- Steadies the free end of a lead screw that moves a print head toward a wall, and is the slide's end stop.
- Datum: the screw's axis, at its tip.
- The tip is 8 mm in diameter and runs in a bearing, 8 x 16 x 5 mm, with an inner ring 10.6 mm across. The motor takes the thrust; the screw floats endwise here.
- The flat bed lies 26.5 mm below the axis. M4 screws come up through it 16 mm apart, 3.97 mm back from the tip, and project 7.3 mm.
- The guide block comes within 10.3 mm of the tip plane at full travel. On an overrun it pushes with up to 200 N, 8 mm above the bed.
- The moving head passes 19 mm to one side of the axis.
- 300 a year.

The block stops 10.3 mm short of the tip, so the support has to be thin. A plate of 7.94 mm leaves 2.4 mm of free gap at full travel. It is milled from 6061-T6 with the bearing's seat bored at a set height over the foot, since an error there would bend the screw.

The seat is 15.99 mm, a light press, and 5 mm deep. Behind it a 13 mm hole leaves a lip 2.9 mm thick against the outer ring and clears the 10.6 mm inner ring.

The plate is 26 mm wide, which gives 5 mm beside the bearing and 6 mm to the passing head. Two M4 threads enter its foot. In an overrun 200 N acts 8 mm up: 1.6 N m over the 4 mm from screw line to edge is 200 N a screw.

The part in build123d (millimetres):

```python
"""Screw support. Carries the tip of the lead screw and stops the block.

Origin on the screw's axis, at its tip; z points along the screw to the wall and y up from the bed, so WALL here means up, and DOWN back toward the motor.
"""

from build123d import *

WALL = (0, 1, 0)
DOWN = (0, 0, -1)
ORIGIN = [(0, 0, 0)]
SIDES = (-1, 1)
PITCH = {3: 0.5, 4: 0.7, 5: 0.8, 6: 1, 8: 1.25}
THREAD_DEPTH = {3: 8, 4: 9, 5: 12}
LEAD_IN = 0.5
LIGHT_PRESS = 0.01
BED_TOP = -25.3
SCREW_Z = 1.2
END_PLATE_T = 7.94
END_PLATE_PITCH = 16
SCREW_BEARING = (8, 10.6, 16, 5)  # 688
SUPPORT_LIP_D = 13


def seat(at, out, along=None):
    """The place at a point whose z looks along out."""
    return Location(Plane(origin=at, z_dir=out, x_dir=along))


def rods(points, way, d, length, mode=Mode.ADD):
    with Locations(*[seat(at, way) for at in points]):
        Cylinder(d / 2, length, align=(Align.CENTER, Align.CENTER, Align.MIN), mode=mode)


def bores(points, way, d, depth):
    rods(points, way, d, depth, Mode.SUBTRACT)


def tapped(points, way, d, depth=None):
    """Blind threads, drilled three pitches deeper."""
    depth = depth or THREAD_DEPTH[d]
    bores(points, way, d, depth)
    bores(points, way, d - PITCH[d], depth + 3 * PITCH[d])


def pads(plane, points, w, h, length, radius=0, mode=Mode.ADD, turn=0):
    """Rectangles, rounded rectangles or slots, extruded from a plane."""
    with BuildSketch(plane) as section:
        with Locations(*points):
            if 2 * radius >= min(w, h):
                SlotOverall(max(w, h), min(w, h), rotation=90 * (h > w))
            elif radius:
                RectangleRounded(w, h, radius, rotation=turn)
            else:
                Rectangle(w, h, rotation=turn)
    extrude(section.sketch, length, dir=plane.z_dir, mode=mode)


below, above, (_, _, outside, width) = SCREW_Z - BED_TOP, 13, SCREW_BEARING
with BuildPart() as support:
    pads(Plane.XY, [(0, (above - below) / 2)], 26, above + below, -END_PLATE_T, 2)
    bores(ORIGIN, DOWN, outside - LIGHT_PRESS, width)
    chamfer(support.faces().sort_by(Axis.Z)[-1].inner_wires()[0].edges(), LEAD_IN)
    bores(ORIGIN, DOWN, SUPPORT_LIP_D, END_PLATE_T)
    tapped([(side * END_PLATE_PITCH / 2, -below, -END_PLATE_T / 2) for side in SIDES], WALL, 4)

result = support.part
```
